Inside a drone's belly, something must join the landing legs' bolts to the battery floor above. That is this part; 150 a year.

Datum: x from the centre plane, y aft of the nose, z above the ground, in mm.
- Belly skin at y 446: outer half width 132, keel at z 152, about z 162 at x 61; 1.5 thick.
- Flat underside of the battery floor at z 196, with a window on each side at x 56 to 92, y 463 to 507.
- Four M5 screws come up through the skin. They start at x ±61, y 418 and 474, z 157, lean inward by 24°, and end 25 further up. Their lock nuts are 8 across flats and can't be reached with a spanner later.
- A strip 26 wide lies along the keel, and water runs there.
- Both legs are one bow, which runs across under the belly. On each side it presses on the belly through a rubber pad, 18 wide and 42 long, midway between the two screws at x ±61, y 425 to 467.
- A hard landing on one leg pushes up with 1,170 N on that side and pulls down with 600 N on the other. The pad takes the push, the screws the pull.

The pull enters at slanted bolts and the push through the skin between them; both should leave into a flat floor and a curved belly. I put a 13.6 column round each bolt and tie the columns with 4 mm webs, fore and aft and across, up to the floor. A 2 mm base follows the inside of the skin for the bond. On the loaded side the pad pushes up under the fore-and-aft web. The floor's window begins at y 463, so I count only the 38 mm of web that have the pad below and the floor above: 1,170 N on 38 x 4 = 152 mm² is 8 MPa.

Each nut sits 17 up its bolt in a hexagonal pocket, 8.2 across flats, which keeps it from turning. The pocket alone wouldn't keep it down: it runs on through the cross web to the floor, and a screw started from below could push the nut out of reach. So I hold each nut with a drop of epoxy, put on from above, clear of the thread, and left to set before the beam goes in. The drop bears only the push of a screw being started; the legs' pull draws the nut onto the pocket's floor. The pull of 600 N is 300 N per nut.

Between the sides little but the two cross webs remains, arched over the keel with a radius of 30. Strip and water pass below, and 10 mm of web is left above. Sintered PA12 gives slanted pockets and thin webs in one piece without a tool.

The model, in CadQuery:

```python
"""Leg beam. Carries the bow's pads and bolts from the belly up to the battery floor."""

import math
import cadquery as cq

BOND = 0.15  # bond line
SKIN = 1.5
LINING = SKIN + BOND
FAR = 400  # reach of a cut that goes right through
FULLNESS, EGG, DRAFT = 2.3, 0.1, 0.05
HULL = [(4, 9, 227, 251), (30, 34, 212, 286), (70, 60, 197, 314), (130, 91, 180, 340), (220, 122, 164, 368),
        (330, 135, 155, 391), (450, 132, 152, 404), (600, 121, 153, 407), (750, 103, 159, 397), (900, 85, 172, 380),
        (1050, 67, 189, 360), (1215, 53, 208, 342), (1400, 44, 223, 324), (1600, 37, 230, 314), (1800, 34, 236, 310)]
FLOOR_Z = 196
LEG_THICK, LEG_Z = 6, 143.5
LEG_BENDS = [(29, -24, 36), (34, 82, 36), (8, 14, 560)]  # the flat ahead of each bend, its angle downward and its inside radius
LEG_CLAMP = 19
LEG_BOLTS = 56
LEG_NUT = 17
LEG_TOP_Y = (424, 468)
FOOT_R = 5


def fair(rows, at):
    """The row at a station, on smooth curves through the given rows."""
    steps = [b[0] - a[0] for a, b in zip(rows, rows[1:])]
    k = min(max(sum(r[0] <= at for r in rows) - 1, 0), len(rows) - 2)
    t, row = (at - rows[k][0]) / steps[k], []
    for column in list(zip(*rows))[1:]:
        rates = [(b - a) / h for a, b, h in zip(column, column[1:], steps)]
        inner = [(p * g + q * h) / (h + g) for p, q, h, g in zip(rates, rates[1:], steps, steps[1:])]
        slopes = [2 * rates[0] - inner[0], *inner, 2 * rates[-1] - inner[-1]]
        a, b, p, q = column[k], column[k + 1], slopes[k] * steps[k], slopes[k + 1] * steps[k]
        row.append((1 + 2 * t) * (1 - t) ** 2 * a + t * (1 - t) ** 2 * p + t * t * (3 - 2 * t) * b + t * t * (t - 1) * q)
    return row


def spaced(a, b, count):
    """Values from a to b."""
    return [a + (b - a) * k / (count - 1) for k in range(count)]


def spline(points):
    return cq.Edge.makeSpline(points, parameters=list(range(len(points))))


def hull_spot(rows, y, turn):
    """A point on the left side of an egg-section body: turn is 0 at the crown and pi at the keel."""
    half, keel, crown = fair(rows, y)
    radius = (abs(math.sin(turn)) ** FULLNESS + abs(math.cos(turn)) ** FULLNESS) ** (-1 / FULLNESS)
    s, c = radius * math.sin(turn), radius * math.cos(turn)
    return cq.Vector(half * s * (1 - EGG * c), y, (keel + crown) / 2 + (crown - keel) / 2 * c * (1 - DRAFT * s))


def hull_normal(rows, y, turn):
    along = hull_spot(rows, y + 0.1, turn) - hull_spot(rows, y - 0.1, turn)
    return (hull_spot(rows, y, turn + 0.01) - hull_spot(rows, y, turn - 0.01)).cross(along).normalized()


def hull_inside(rows, y, turn, inset):
    """The point of the section at y that lies inset under the skin."""
    normal = hull_normal(rows, y, turn)
    across = cq.Vector(normal.x, 0, normal.z)
    return hull_spot(rows, y, turn) - across * (inset / across.Length**2)


def hull_points(rows, y, inset=0.0):
    points = [hull_inside(rows, y, turn, inset) for turn in spaced(0, math.pi, 17)]
    return [cq.Vector(0, y, points[0].z), *points[1:-1], cq.Vector(0, y, points[-1].z)]


def both_sides(points):
    return cq.Wire.assembleEdges([spline(points), spline([cq.Vector(-p.x, p.y, p.z) for p in points])])


def hull(rows, y0, y1, inset=0.0, step=30):
    """The solid body from y0 to y1, inset under its skin."""
    stations = spaced(y0, y1, max(round(abs(y1 - y0) / step), 3) + 1)
    return cq.Workplane(obj=cq.Solid.makeLoft([both_sides(hull_points(rows, y, inset)) for y in stations]))


def twin(plane):
    """The same place on the right side, for a piece that is symmetric along its own x axis."""
    origin, x, z = (cq.Vector(-v.x, v.y, v.z) for v in (plane.origin, plane.xDir, plane.zDir))
    return cq.Plane(origin, xDir=x * -1, normal=z)


def leg_path():
    """The middle of the bow's left half, seen from the front: (length along it, x, z, heading) at the end of each stretch."""
    path = [(0, 0, LEG_Z, 0)]
    for flat, angle, radius in LEG_BENDS:
        middle = math.copysign(radius + LEG_THICK / 2, angle)
        path.append(leg_on(path[-1], flat))
        path.append(leg_on(path[-1], math.radians(angle) * middle, middle))
    return [*path, leg_on(path[-1], (FOOT_R - path[-1][2]) / math.sin(math.radians(path[-1][3])))]


def leg_on(start, length, radius=None):
    s, x, z, heading = start
    a = math.radians(heading)
    if radius is None:
        return s + length, x + length * math.cos(a), z + length * math.sin(a), heading
    b = a - length / radius
    return s + length, x + radius * (math.sin(a) - math.sin(b)), z + radius * (math.cos(b) - math.cos(a)), math.degrees(b)


def leg_place(spot):
    """x along the leg, y aft, z out of its upper face."""
    return cq.Location((spot[1], 0, spot[2]), (0, 1, 0), -spot[3])


LEG = leg_path()
LEG_Y = sum(LEG_TOP_Y) / 2
LEG_CLAMP_AT = cq.Plane(leg_place(leg_on(LEG[2], LEG_CLAMP)) * cq.Location((0, LEG_Y, LEG_THICK / 2)))  # on the bow's upper face
LEG_BOLTS_AT = [(0, -LEG_BOLTS / 2), (0, LEG_BOLTS / 2)]

reach, x = LEG_BOLTS / 2 + 7, LEG_CLAMP_AT.origin.x
clamps = [LEG_CLAMP_AT, twin(LEG_CLAMP_AT)]
middle = cq.Workplane("XY", origin=(0, LEG_Y, 0))
upright = (True, True, False)

webs = (
    middle.pushPoints(LEG_BOLTS_AT).box(2 * FAR, 4, 2 * FAR, combine=True)
    .union(middle.pushPoints([(-x, 0), (x, 0)]).box(4, 2 * FAR, 2 * FAR, combine=True))
)
hollow = hull(HULL, LEG_Y - 50, LEG_Y + 50, LINING + 2).cut(webs)
for clamp in clamps:
    hollow = hollow.cut(cq.Workplane(clamp).pushPoints(LEG_BOLTS_AT).circle(13.6 / 2).extrude(LEG_NUT + 5))

part = (
    hull(HULL, LEG_Y - reach, LEG_Y + reach, LINING)
    .intersect(middle.box(2 * (x + 28), 2 * FAR, FLOOR_Z - 0.1, centered=upright))
    .cut(hollow)
    .cut(cq.Workplane("XZ", origin=(0, LEG_Y, 156)).circle(FLOOR_Z - 10 - 156).extrude(50, both=True))
    .cut(middle.box(84, 2 * (reach - 9), FLOOR_Z, centered=upright))
)
for clamp in clamps:  # a drop of epoxy keeps each nut in its pocket
    part = (
        part
        .cut(cq.Workplane(clamp).pushPoints(LEG_BOLTS_AT).circle(5.5 / 2).extrude(LEG_NUT))
        .cut(cq.Workplane(clamp).workplane(offset=LEG_NUT).pushPoints(LEG_BOLTS_AT).polygon(6, 9.5).extrude(40))
    )

result = part
```
